- Closes the greased gearbox that folds a toy car, and holds one end of its shafts.
- Datum: the worm wheel's axis, and the joint with the other half as Y 0, outward positive. X forward, Z up.
- Fixed 2 mm gear pins: at X 0, Z 0, ending at Y 7.8, gear face at 1.7; at X 3.1, Z 14.7, ending at Y 5, gear face at -1.7.
- Turning 3 mm pins at X ±21, Z 0.5. The rear one's clip sits at Y 11.85.
- Motor axis along X at Y 0, Z -10.5: can 20.1 wide, X -8.4 to -33.4, bosses 6.15 in front and 10 behind. Two 1 mm wires leave at the rear.
- The other half's rim runs from X -39.2 to 41.8, with its lower edge at Z -20.3. Its screw bosses, 4.8 wide and ending at Y 0.8, take 2.3 mm screws: (7.4, -16.2), (-11, 7), (-34.2, 8).
- The toy's floor offers two screw bosses, tops at Z -19, at X -28 and 2.4, Y 14.4.
- Shell wall: Y 17 behind X 11, Y 14.5 ahead.
- Tooth forces up to 50 N, shared with the other half. 100,000 a year.

Steel pins turn and bear in this part under grease, so I choose nylon (PA6), injection moulded. It is a tray with 1.6 mm walls, 11.8 mm deep: the motor's can reaches 10.05 mm out and clears the floor by 0.15.

Everything inside points along the draw. Two posts come within 0.25 mm of the gears and hold the 2 mm pins over about 6 mm of their length. Two thicker bosses give the 3 mm pins bearings 3.6 mm long, bored 3.15. Two cross ribs take the motor's end bosses, so the can itself needs no clamp. Three hollow posts carry the closing screws, with their heads sunk.

The feet stand on the floor's bosses. Their screw slots are open outward, so the mould forms them without slides. The other half's foot opens the opposite way, so the gearbox can shift sideways by only 0.15 mm either way on its 2.3 mm screws. At the rear, the motor's wires leave through a notch in the joint, which nips them so that a tug doesn't reach the terminals. It is 0.7 mm deep, to squeeze them by 0.3: at 1 mm, just the thickness of the wires, it would leave them loose.

The model, in build123d:

```python
"""Fold cover. The axes run as in the brief, but the origin lies 15 mm below the worm wheel's axis and 7.8 mm inward of the joint."""

import math
from build123d import *

HINGE_X = 53.5  # half the distance between the hinges
DRAFT = 1
PIN_DRAFT = 0.6
CLEAR_D = 2.6
WELL_D = 7.4
WELL_BORE = 5
WELL_FLOOR = 1.6
WELL_PILOT = 0.8
FOLD_M, DRUM_TEETH, WHEEL_TEETH = 1, 30, 42
CLUTCH_M, CLUTCH_TEETH, FINE_M = 0.8, 45, 0.5
FOLD_PINION, FOLD_COMPOUND, WORM_WHEEL_TEETH = 12, 48, 32
WORM_D = 5
WORM_X = 0
WHEEL_PIN_D = 3
GEAR_PIN_D, FOLD_PIN_L, FOLD_PIN_Y = 2, 20, (-4.4, -7.2)  # the pins of worm wheel and compound gear begin there
BOX_WALL, BOX_Y = 1.6, (-8.3, 7.8, 19.6)  # the case's outside, the split, the cover's outside
BOX_OUTLINE = [(-39.2, -5.3, 2.5), (41.8, -5.3, 20.5), (41.8, 29.4, 20.5), (-3, 47.7, 14.2), (-14.5, 28, 4), (-39.2, 28, 5)]
BOX_SCREWS = [(7.4, -1.2), (-11, 22), (-34.2, 23)]
BOX_LUGS = [(-28, 22.2), (2.4, 22.2), (-4.2, -19)]
LUG_Z, LUG_T, LUG_W, LUG_BEVEL = -4, 3.2, 4.6, 0.7
WIRE_NOTCH = (10, 12.6, 0.7)  # Z from and to, and a depth that squeezes the 1 mm wires by 0.3
FOLD_MOTOR = (-8.4, BOX_Y[1], 4.5)
FOLD_COMPOUND_Y = (-6.1, 1.8, 6.1)
WORM_WHEEL_Y = (1.6, 6.5, 9.5)
CAN_L = 25
FRONT_BOSS = (6.15, 1.7)
REAR_BOSS = (10, 2.3)


def tan(degrees):
    return math.tan(math.radians(degrees))


def polar(centre, radius, degrees):
    return (centre[0] + radius * math.cos(math.radians(degrees)), centre[1] + radius * math.sin(math.radians(degrees)))


def bearing(a, b):
    return math.degrees(math.atan2(b[1] - a[1], b[0] - a[0]))


def crossing(a, ra, b, rb):
    """The point ra from a and rb from b, to the left of the way from a to b."""
    d = math.dist(a, b)
    return polar(a, ra, bearing(a, b) + math.degrees(math.acos((ra * ra + d * d - rb * rb) / (2 * ra * d))))


def centres(module, *teeth):
    return module * sum(teeth) / 2


WHEEL_X = centres(FOLD_M, WHEEL_TEETH)
WHEEL_Z = math.sqrt(centres(FOLD_M, WHEEL_TEETH, DRUM_TEETH) ** 2 - (HINGE_X - WHEEL_X) ** 2)
FRONT_WHEEL, REAR_WHEEL = (WHEEL_X, WHEEL_Z), (-WHEEL_X, WHEEL_Z)
WORM_WHEEL = (WORM_X, FOLD_MOTOR[2] + WORM_D / 2 + centres(FINE_M, WORM_WHEEL_TEETH))
FOLD_IDLER = crossing(WORM_WHEEL, centres(FINE_M, FOLD_PINION, FOLD_COMPOUND), FRONT_WHEEL, centres(CLUTCH_M, FOLD_PINION, CLUTCH_TEETH))
UP = (0, 0, 1)
DOWN = (0, 0, -1)
LEFT = (0, 1, 0)
AHEAD = (1, 0, 0)


def outline(corners, inset=0.0):
    """A sketch through corners (x, y) or (x, y, radius), moved in by inset."""
    points = [Vector(c[0], c[1]) for c in corners]
    way = math.copysign(1, sum(a.cross(b).Z for a, b in zip(points, points[1:] + points[:1])))
    rounds = []
    for k, corner in enumerate(corners):
        come, go = (points[k] - points[k - 1]).normalized(), (points[(k + 1) % len(points)] - points[k]).normalized()
        inward = Vector(-come.Y - go.Y, come.X + go.X) * (way / (1 + come.dot(go)))
        at, half = points[k] + inward * inset, come.get_angle(go) / 2
        radius = corner[2] - math.copysign(1, come.cross(go).Z * way) * inset if len(corner) > 2 else 0
        if radius > 0.15:
            crown = at + (go - come).normalized() * radius * (1 / math.cos(math.radians(half)) - 1)
            rounds.append((at - come * radius * tan(half), crown, at + go * radius * tan(half)))
        else:
            rounds.append((at,))
    edges = []
    for here, after in zip(rounds, rounds[1:] + rounds[:1]):
        edges += [Edge.make_three_point_arc(*here)] if len(here) == 3 else []
        edges += [Edge.make_line(here[-1], after[0])] if (after[0] - here[-1]).length > 1e-6 else []
    return Face(Wire(edges))


def oblong(x0, x1, y0, y1, radius=0):
    return [(x, y, radius) if radius else (x, y) for x, y in ((x0, y0), (x1, y0), (x1, y1), (x0, y1))]


def prism(sketch, start, end, lean=0, inset=0.0, level=None):
    """An extrusion along Z whose sides lean in toward its end. It has the sketch's size at level, or at its start."""
    face = sketch if isinstance(sketch, Face) else outline(sketch, inset)
    solid = Solid.extrude(face.translate((0, 0, start)), (0, 0, end - start))
    if lean:
        neutral = Plane((0, 0, start if level is None else level), z_dir=(0, 0, math.copysign(1, end - start)))
        solid = solid.draft([f for f in solid.faces() if abs(f.normal_at().Z) < 0.5], neutral, lean)
    return solid


def across(sketch, start=-80, end=80, lean=0, inset=0.0, level=None):
    """The same along Y, from a side view (x, z)."""
    return prism(sketch, -start, -end, lean, inset, None if level is None else -level).rotate(Axis.X, 90)


def turned(profile, at=(0, 0, 0), axis=UP, inset=0.0):
    """A revolve of corners (radius, height) about an axis through at."""
    solid = Solid.revolve(outline(profile, inset).rotate(Axis.X, 90), 360, Axis.Z)
    return solid.transform_shape(Plane(at, x_dir=AHEAD if axis[2] else DOWN, z_dir=axis).reverse_transform)


def rod(at, axis, d, length, lean=0):
    """A cylinder from at along axis, which leans in toward its far end."""
    return turned([(0, 0), (d / 2, 0), (d / 2 - length * tan(lean), length), (0, length)], at, axis)


def well(at, axis, depth):
    """A hollow post, on whose end at at a boss stands in a pilot recess; its foot lies depth along axis."""
    r, bore = WELL_D / 2, WELL_BORE / 2
    return turned([(0, 0), (bore, 0), (bore + 0.15, -WELL_PILOT), (r, -WELL_PILOT), (r + depth * tan(PIN_DRAFT), depth), (0, depth)], at, axis)


def well_hole(at, axis, depth):
    """The screw's way through that post."""
    r, bore = CLEAR_D / 2, WELL_BORE / 2
    return turned([(0, 0), (r, 0), (r, WELL_FLOOR), (bore, WELL_FLOOR), (bore + depth * tan(PIN_DRAFT), depth), (0, depth)], at, axis)


def bore(d, start, end, lead=0.3):
    """A hole along Z with a lead-in at each end."""
    r = d / 2
    return turned([(0, start), (r + lead, start), (r, start + lead), (r, end - lead), (r + lead, end), (0, end)])


def cross_hole(at, d, start, end, lead=0.3):
    """A straight hole along Y, through at = (x, z), with a lead-in at each end."""
    return bore(d, start, end, lead).rotate(Axis.X, -90).translate((at[0], 0, at[1]))


def fold_tray(floor, inset=0.0):
    way = math.copysign(1, floor - BOX_Y[1])
    return across(BOX_OUTLINE, BOX_Y[1] - way * bool(inset), floor - way * inset, PIN_DRAFT, inset, BOX_Y[1])


def motor_ribs(floor):
    """Two ribs of a gearbox half that take the fold motor's bosses."""
    (x, y, z), way, solids = FOLD_MOTOR, math.copysign(1, floor - BOX_Y[1]), []
    for x0, top, d in ((x + 0.15, z + 4.2, FRONT_BOSS[0]), (x - CAN_L - 1.35, z + 2, REAR_BOSS[0])):
        rib = across(oblong(x0, x0 + 1.2, BOX_OUTLINE[0][1] + 0.7, top), floor - way, y, PIN_DRAFT, level=y)
        solids.append(rib - rod((x0 - 1, y, z), AHEAD, d + 0.15, 3.2))
    return solids


def fold_lug(x, y):
    """A slotted foot of the fold gearbox."""
    way = math.copysign(1, y)
    root = BOX_Y[2] - 1 if way > 0 else BOX_Y[0] + 1
    x0, x1, top = x - LUG_W / 2, x + LUG_W / 2, LUG_Z + LUG_T
    foot = across([(x0, LUG_Z), (x1, LUG_Z), (x1, top), (x0 + LUG_BEVEL, top), (x0, top - LUG_BEVEL)], root, y + way * 2.4, PIN_DRAFT, level=y)
    return foot - prism(oblong(x - CLEAR_D / 2, x + CLEAR_D / 2, *sorted((y - way * CLEAR_D / 2, y + way * 6)), CLEAR_D / 2), LUG_Z - 1, top + 1)


def pin_seat(mouth, axis, depth):
    """A blind hole for a gear pin, with its lead-in."""
    r = GEAR_PIN_D / 2 + 0.025
    return turned([(0, 0), (r + 0.35, 0), (r, 0.35), (r, depth), (0, depth)], mouth, axis)


def cover_wells():
    return [well_hole((x, BOX_Y[1] + WELL_PILOT, z), LEFT, BOX_Y[2] - BOX_Y[1]) for x, z in BOX_SCREWS]


def wire_notch():
    """The way out for the fold motor's wires, which are nipped there."""
    return across(oblong(-41, -36.5, *WIRE_NOTCH[:2]), BOX_Y[1] - 1, BOX_Y[1] + WIRE_NOTCH[2])


_, split, floor = BOX_Y
with BuildPart() as part:
    add(fold_tray(floor))
    add(fold_tray(floor, BOX_WALL), mode=Mode.SUBTRACT)
    add(motor_ribs(floor))
    for (x, z), end, pin in zip((WORM_WHEEL, FOLD_IDLER), (WORM_WHEEL_Y[-1], FOLD_COMPOUND_Y[-1]), FOLD_PIN_Y):
        add(rod((x, end + 0.25, z), LEFT, 4.1, floor - end - 1, -PIN_DRAFT))
        add(pin_seat((x, end + 0.25, z), LEFT, pin + FOLD_PIN_L - end - 0.2), mode=Mode.SUBTRACT)
    for x, z in (FRONT_WHEEL, REAR_WHEEL):
        add(rod((x, floor - 3.6, z), LEFT, 6, 3, -DRAFT))
        add(cross_hole((x, z), WHEEL_PIN_D + 0.15, floor - 3.6, floor, 0.4), mode=Mode.SUBTRACT)
    add([well((x, split + WELL_PILOT, z), LEFT, floor - split - 1.6) & across(BOX_OUTLINE, inset=0.4) for x, z in BOX_SCREWS])
    add([fold_lug(x, y) for x, y in BOX_LUGS if y > 0])
    add(cover_wells(), mode=Mode.SUBTRACT)
    add(wire_notch(), mode=Mode.SUBTRACT)

result = part.part
```
